The front end of a laser cutter's bed is levelled by screws under its two front legs, and this foot plate joins each leg to its screws, with up to 15.5 kN on one foot. The legs are tubes 250 mm long, 150 mm wide on one side of the machine and 100 mm on the other, cut off 45 mm above the shop floor. Loose pads, 48 mm across, have a seat for an M20 screw 8 mm above the floor; the screws must be turned with a key from above, outside the leg's outer face, where cladding hangs 113 mm away and the bed's underside is 192 mm up. Needed: 240 a year.

The plate must reach out from under the leg far enough for a key, yet not so far that it bends. I cut it by laser from 20 mm S235, 265 x 215 mm with 10 mm corner radii, and weld it under the leg.

Two M20 threads stand 28 mm outside the leg's face and 221 mm apart. The edge of each hole is then 18 mm from the tube, and above it some 145 mm are free for the key. At the leg's face the plate bends with 15.5 kN x 28 mm = 434 N m, which over 265 x 20² / 6 = 17 700 mm³ gives 25 MPa.

The 20 mm thickness also gives the threads one diameter of depth. They are drilled and tapped before welding.

The plate is wide enough for the 150 mm leg and takes the 100 mm one as well. It is symmetrical lengthwise, so one part turned round serves both sides.

The model, in build123d:

```python
"""Front sole of the far side, drawn where it stands: x from the machine's front cover, y from its middle, z up from the shop floor. The leg's outer face is at y = 1015."""

from build123d import *

TOE_X, TOE_Y, TOE_Z = (-335, -70), (850, 1065), (25, 45)  # sole of a front leg
X, Y, Z = Vector(1, 0, 0), Vector(0, 1, 0), Vector(0, 0, 1)
SIDES = (-1, 1)  # near, far
ADD, CUT = Mode.ADD, Mode.SUBTRACT


def frame(origin, z_dir, x_dir=None):
    return Location(Plane(origin=origin, x_dir=x_dir, z_dir=z_dir))


def seats(way, points):
    """Places on a face that looks toward way: where a screw's head bears, or a hole begins."""
    return [frame(p, way) for p in points]


def within(outer, inner):
    return [a * b for a in outer for b in inner]


JACK_SCREWS = seats(Z, [(x, s * (TOE_Y[1] - 22), TOE_Z[1] + 3) for s in SIDES for x in (TOE_X[0] + 22, TOE_X[1] - 22)])


def rod(places, d, span, mode=ADD):
    with Locations(*within(places, [Pos(0, 0, sum(span) / 2)])):
        Cylinder(d / 2, abs(span[1] - span[0]), mode=mode)


def drill(places, d, depth):
    rod(places, d, (-depth, 0), CUT)


def plane_at(axis, at):
    """The sketch plane across an axis; its coordinates are (y, z), (x, z) or (x, y)."""
    return Plane.YZ.offset(at) if axis == X else Plane.XZ.offset(-at) if axis == Y else Plane.XY.offset(at)


def prism(axis, points, span, mode=ADD):
    """An outline extruded along an axis; a third number rounds that corner."""
    turn = sum(a[0] * b[1] - a[1] * b[0] for a, b in zip(points, [*points[1:], points[0]]))
    with BuildSketch(plane_at(axis, span[0])) as outline:
        Polygon(*[p[:2] for p in (points if turn > 0 else points[::-1])], align=None)
        for u, v, radius in (p for p in points if len(p) == 3):
            fillet(outline.vertices().sort_by_distance((u, v, 0))[0], radius)
    extrude(outline.sketch, amount=span[1] - span[0], dir=axis, mode=mode)


def oblong(us, vs, *radius):
    return [(us[0], vs[0], *radius), (us[1], vs[0], *radius), (us[1], vs[1], *radius), (us[0], vs[1], *radius)]


with BuildPart() as sole:
    prism(Z, oblong(TOE_X, TOE_Y, 10), TOE_Z)
    drill(JACK_SCREWS, 20, 30)

result = sole.part
```
